A thrust bearing pair, 13 mm outside, stands 0.1 to 0.4 mm proud of the block that holds it. We need the piece that keeps its outer ring in. From the bearing's axis, the block has M2.5 threads, 5.5 deep, at 8 across and 6.5 up and down, four in all. It also has two 4.8 mm holes, 10 either side on the horizontal, which must stay open for a screwdriver and the M2.5 screws it drives, 4.5 mm over their heads. The outer ring's bore is 8.1 mm. A lock nut, 9.3 mm over its corners, turns with the shaft and starts 1.5 mm out from the bearing's face. The worst axial thrust is 290 N, outward, when one gripper finger presses alone. The block is 27 wide and reaches 13 above the axis. Indoors, lightly greased; 500 a year.

All the features go straight through, so a flat plate does the job, laser-cut from 3 mm stainless 304 with no bending or milling.

The centre hole is 10.6 mm. It leaves a land 1.2 mm wide on the outer ring and 0.65 mm of air round the lock nut's corners. The plate rests on the ring, not on the block, so the four screws really clamp the bearing. At a light 0.1 N m each pulls about 0.1 / (0.2 x 0.0025) = 200 N. Together that is 800 N against 290 N of thrust.

The outline is 24 x 21 mm with R4 corners, enough to surround the screws. Where the driver holes lie, a notch 4.8 high is cut in from each side. It stops 7.6 mm from the axis and leaves 2.3 mm of metal beside the centre hole. The screw holes are 3 mm, so the plate can shift a little to line up. Line the notches up with the driver holes before tightening: the plate can shift 0.25 mm either way, and the screw heads that pass there have only 0.15 mm to spare.

The part in CadQuery (millimetres):

```python
"""Bearing retainer. Its two notches leave the tail block's access holes open."""

import cadquery as cq

NUT_SCREW_Y = 10
BRACKET_BORE_D = 10.6
ACCESS_D = 4.8  # M2.5 screws, heads and all, and their driver pass through
RETAINER_L = 24
RETAINER_W = 21
RETAINER_T = 3
RETAINER_R = 4
RETAINER_HOLE_D = 3
RETAINER_SCREWS = [(i * 8, j * 6.5) for i in (-1, 1) for j in (-1, 1)]

ACCESS_FROM = NUT_SCREW_Y - ACCESS_D / 2

notches = (
    cq.Workplane("XY")
    .pushPoints([(-RETAINER_L / 2, 0), (RETAINER_L / 2, 0)])
    .rect(RETAINER_L - 2 * ACCESS_FROM, ACCESS_D)
    .extrude(RETAINER_T)
    .edges("|Z")
    .fillet(2)
)

retainer = (
    cq.Workplane("XY")
    .box(RETAINER_L, RETAINER_W, RETAINER_T, centered=(True, True, False))
    .edges("|Z")
    .fillet(RETAINER_R)
    .cut(notches)
)

# The corners at the notches' mouths
retainer = (
    retainer.edges("|Z")
    .filter(lambda e: abs(e.Center().x) > RETAINER_L / 2 - 0.01 and abs(e.Center().y) < ACCESS_D / 2 + 0.01)
    .fillet(1)
)

result = (
    retainer.faces(">Z")
    .workplane(origin=(0, 0, 0))
    .hole(BRACKET_BORE_D)
    .faces(">Z")
    .workplane(origin=(0, 0, 0))
    .pushPoints(RETAINER_SCREWS)
    .hole(RETAINER_HOLE_D)
)
```
